A robot vacuum's right wheel swings in an open well of the chassis, and this piece, 50,000 a year, closes the well against dirt, completes the arm's bearings and stops the arm at the top. From the robot's centre and the floor, the well ends at z 36 with 1.6 mm walls round x 74 to 126.5, y ±38.8, and on to y 59.5 up to x 109; half bearings of 27.9 and 6.3 mm bore lie in its walls at x 74 and 109, on the axis y 42, z 36, and screw posts end at z 36 at (100, -45.5), (67.5, 12) and (96, 66). The wheel reaches z 60, a 7 mm spring runs fore and aft at x 81.5, z 55.2, the gear case reaches z 60.2, and at y 14.9, where its top is at z 57.1, it pushes up with 87 N when someone leans on the robot. The top shell's underside lies at z 65, but at 63 within 91 mm of (0, -7).

The bearings are split at the pivot's height, so the whole wheel module is laid in from above and this hood closes over it. It is an ABS moulding with 1.6 mm walls that continue those of the well. Its top is at z 62.8, which leaves about 1 mm above the tyre.

The upper bearing halves are plain cut-outs in the two walls, with 0.3 mm of play round the arm's journals.

A cross rib, 1.4 mm thick, ends at z 57.1 and is the arm's upper stop. A notch 8.4 mm wide lets the spring through.

A thin roof alone would bend under 87 N. So a fin stands on it, right above the rib, and ends 0.2 mm below the top shell: once the roof has given that much, the push goes into the shell.

Three ears, 3 mm thick with 2.9 mm holes, sit on the screw posts.

The part in FreeCAD (millimetres):

```python
"""Right wheel hood."""

import FreeCAD as App
import Part
from FreeCAD import Vector
from math import acos, atan2, cos, degrees, dist, radians, sin, sqrt, tan

THIN = 1.6
DRAFT = 1
DEEP = 0.6
SMALL_COVE = THIN / 2
CLEAR = 2.9
PLATE = 65
WHEEL_D = 60
AXLE_Y = -2
PIVOT_Y = 42
PIVOT_Z = 36
ARM_X = 88
FINE = 0.5
COARSE = 0.8
PINION_Z = 12
WHEEL_Z = 48
OUTPUT_Z = 40
FIRST_AT = 145
PEG_AT = 80
PEG_R = 19.5
CASE_W = 17.5
CASE_R = 15
JOURNAL_D = 27.6
STUB_D = 6
WELL_IN, WELL_STEP, WELL_OUT, WELL_REAR, WELL_FRONT, HOOD_TOP = 74, 109, 126.5, 38.8, 59.5, 62.8
HOOD_SCREWS, HOOD_EAR = [(100, -45.5), (67.5, 12), (96, 66)], 3
SPRING_X = 81.5


def polar(r, angle, at=(0, 0)):
    return at[0] + r * cos(radians(angle)), at[1] + r * sin(radians(angle))


def bearing(a, b):
    return degrees(atan2(b[1] - a[1], b[0] - a[0]))


def corner(a, b, opposite):
    """The angle between two sides of a triangle."""
    return degrees(acos((a * a + b * b - opposite * opposite) / (2 * a * b)))


def plan(z, *corners):
    """A right-angled polygon at the height z; the third number rounds that corner."""
    points = [Vector(x, y, z) for x, y, r in corners]
    starts, ends, arcs = [], [], []
    for i, p in enumerate(points):
        r = corners[i][2]
        u = (points[i - 1] - p).normalize()
        v = (points[(i + 1) % len(points)] - p).normalize()
        starts.append(p + u * r)
        ends.append(p + v * r)
        middle = p + (u + v) * (r * (1 - sqrt(0.5)))
        arcs.append(Part.Arc(starts[-1], middle, ends[-1]).toShape() if r else None)
    edges = []
    for i in range(len(points)):
        edges.append(Part.LineSegment(ends[i - 1], starts[i]).toShape())
        if arcs[i]:
            edges.append(arcs[i])
    return Part.Wire(edges)


def span(x0, x1, y0, y1, z):
    return plan(z, (x0, y0, 0), (x1, y0, 0), (x1, y1, 0), (x0, y1, 0))


def link(a, b, w, z):
    """A bar with round ends from a to b."""
    a, b = Vector(*a, z), Vector(*b, z)
    u = (b - a).normalize() * (w / 2)
    n = Vector(-u.y, u.x, 0)
    return Part.Wire([
        Part.LineSegment(a - n, b - n).toShape(),
        Part.Arc(b - n, b + u, b + n).toShape(),
        Part.LineSegment(b + n, a + n).toShape(),
        Part.Arc(a + n, a - u, a - n).toShape(),
    ])


def rise(low, high):
    """The solid between two outlines."""
    return Part.makeLoft([low, high], True, True)


def bar(x0, x1, y0, y1, z0, z1, slope):
    """A rectangular bar from z0 to z1; it narrows toward z1 by the draft angle slope."""
    d = (z1 - z0) * tan(radians(slope))
    return rise(span(x0, x1, y0, y1, z0), span(x0 + d, x1 - d, y0 + d, y1 - d, z1))


def level(shape, z):
    """The edges that lie at the height z."""
    return [e for e in shape.Edges if e.BoundBox.ZMin > z - 0.01 and e.BoundBox.ZMax < z + 0.01]


AXLE = (AXLE_Y - PIVOT_Y, WHEEL_D / 2 - PIVOT_Z)
FINE_CENTRES, COARSE_CENTRES = FINE * (PINION_Z + WHEEL_Z) / 2, COARSE * (PINION_Z + OUTPUT_Z) / 2
FIRST = polar(FINE_CENTRES, FIRST_AT)
SECOND = polar(COARSE_CENTRES, bearing(AXLE, FIRST) + corner(COARSE_CENTRES, dist(AXLE, FIRST), FINE_CENTRES), AXLE)
PEG = polar(PEG_R, PEG_AT)
SPRING_Z = PIVOT_Z + PEG[1]


def well_outline(inset, z):
    """The right wheel's well and hood, where the two meet."""
    i = inset
    return plan(z, (WELL_IN + i, i - WELL_REAR, 4 - i), (WELL_OUT - i, i - WELL_REAR, 4 - i), (WELL_OUT - i, WELL_REAR - i, 3 - i),
                (WELL_STEP - i, WELL_REAR - i, 0), (WELL_STEP - i, WELL_FRONT - i, 3 - i), (WELL_IN + i, WELL_FRONT - i, 3 - i))


def cup(inset, z0, z1, slope, r):
    """The well's outline raised with a draft, with the edge at z1 rounded."""
    taper = (z1 - z0) * tan(radians(slope))
    body = rise(well_outline(inset, z0), well_outline(inset + taper, z1))
    return body.makeFillet(r, level(body, z1))


def arm_bearings():
    """The two bores in which the right arm swings."""
    return [Part.makeCylinder((JOURNAL_D + 0.3) / 2, 4, Vector(WELL_IN - 1, PIVOT_Y, PIVOT_Z), Vector(1, 0, 0)),
            Part.makeCylinder((STUB_D + 0.3) / 2, 5, Vector(WELL_STEP - 3, PIVOT_Y, PIVOT_Z), Vector(1, 0, 0))]


def hood_room():
    return cup(THIN, PIVOT_Z, HOOD_TOP - THIN, DEEP, SMALL_COVE)


def make_wheel_hood():
    inward = [(x, y + 9) if y < -WELL_REAR else (x, y - 9) if y > WELL_FRONT else (x + 9, y) for x, y in HOOD_SCREWS]
    y, z = PIVOT_Y + SECOND[0], PIVOT_Z + SECOND[1] + CASE_R

    hood = cup(0, PIVOT_Z, HOOD_TOP, DEEP, SMALL_COVE + THIN)
    ear_top = 7.4 - 2 * HOOD_EAR * tan(radians(DRAFT))
    ears = [rise(link(a, b, 7.4, PIVOT_Z), link(a, b, ear_top, PIVOT_Z + HOOD_EAR)) for a, b in zip(HOOD_SCREWS, inward)]
    hood = hood.multiFuse(ears).removeSplitter()

    holes = [Part.makeCylinder(CLEAR / 2, HOOD_EAR + 2, Vector(*at, PIVOT_Z - 1)) for at in HOOD_SCREWS]
    for tool in [hood_room()] + arm_bearings() + holes:
        hood = hood.cut(tool)

    # a cross rib is the arm's upper stop; under a hand's weight the fin above it bears on the top shell
    rib = bar(WELL_IN + 1, WELL_OUT - 1, y - 0.7, y + 0.7, z, HOOD_TOP - 1, -DRAFT)
    rib = rib.cut(Part.makeBox(8.4, 4, 8.4, Vector(SPRING_X - 4.2, y - 2, SPRING_Z - 4.2)))
    hood = hood.fuse(rib).removeSplitter()

    # the rib's roots on the two walls, their coves and the ceiling
    roots = []
    for e in hood.Edges:
        c = e.CenterOfMass
        if abs(c.y - y) < 1 and z - 0.01 < c.z < HOOD_TOP - 1:
            if c.x < WELL_IN + THIN + 0.7 or c.x > WELL_OUT - THIN - 0.7 or c.z > HOOD_TOP - THIN - 0.01:
                roots.append(e)
    hood = hood.makeFillet(0.5, roots)

    fin = bar(ARM_X + 2, ARM_X + CASE_W - 1, y - 0.8, y + 0.8, HOOD_TOP, PLATE - 0.2, DRAFT)
    return hood.fuse(fin).removeSplitter()


result = make_wheel_hood()
Part.show(result)
```
